We need a support for one side of a plastic control console on an industrial truck. The console's top is 3 mm thick and slopes down at 20° away from a vertical steel bulkhead. An M4 screw goes through it, square to the surface, and meets the upper face 49 mm in front of the bulkhead. The support must hold the console's underside there and take the screw from above, because nobody can reach underneath once the console is on.

An emergency stop sits close by, so allow for a 200 N push at the screw. The truck works indoors. Each has two supports, and 200 trucks are built a year.

One bend is enough to join a sloping seat to a vertical wall. The tab is 3 mm S235, laser-cut and bent through 110°, so that its seat lies flat under the 20° slope while its leg lies flat on the bulkhead, where it is welded.

The width is 48 mm. A 200 N push at the screw acts about 42 mm from the bend and makes 8.5 N m. On a 48 x 3 mm section that is 118 MPa, about half the steel's yield. The leg runs on straight for 26 mm past the bend, which gives a useful length of weld down each side.

A 3 mm sheet holds too little M4 thread for a screw that is undone in service. The hole is 5.4 mm, for a clinch nut pressed in from below, so the screw needs no second hand. The free corners are rounded to 5 mm.

The model, in CadQuery:

```python
"""Console tab."""

import math
import cadquery as cq

BULKHEAD_Y = -219
COVER_WALL = 3
CONSOLE_SLOPE = 20
CONTROLS_Y = -268

CLINCH = {4: (5.4, 7.9)}  # hole, body


def make_console_tab():
    """Drawn upside down, with the console's seat on z = 0, the screw's axis on x = y = 0 and the bulkhead toward +y; in the truck the leg points down."""
    t, slope = 3, math.radians(CONSOLE_SLOPE)
    reach = (BULKHEAD_Y - CONTROLS_Y - (COVER_WALL + 2 * t) * math.sin(slope) - 2 * t) / math.cos(slope)
    height, angle = 32, 90 + CONSOLE_SLOPE
    leg = height - 2 * t

    def bend(radius, turn):
        """The point (y, z) of the bend at that radius, turned so far from the seat."""
        a = math.radians(turn)
        return reach + radius * math.sin(a), 2 * t - radius * math.cos(a)

    return (
        cq.Workplane("YZ")
        .moveTo(-11, 0)
        .lineTo(reach, 0)
        .threePointArc(bend(2 * t, angle / 2), bend(2 * t, angle))
        .polarLine(leg, angle)
        .polarLine(t, angle + 90)
        .lineTo(*(p + leg * d for p, d in zip(bend(t, angle), (0, 0))))
        .threePointArc(bend(t, angle / 2), (reach, t))
        .lineTo(-11, t)
        .close()
        .extrude(24, both=True)
        .edges("|Z")
        .edges("<Y")
        .fillet(5)
        .cut(cq.Workplane("XY").circle(CLINCH[4][0] / 2).extrude(t))
    )


result = make_console_tab()
```
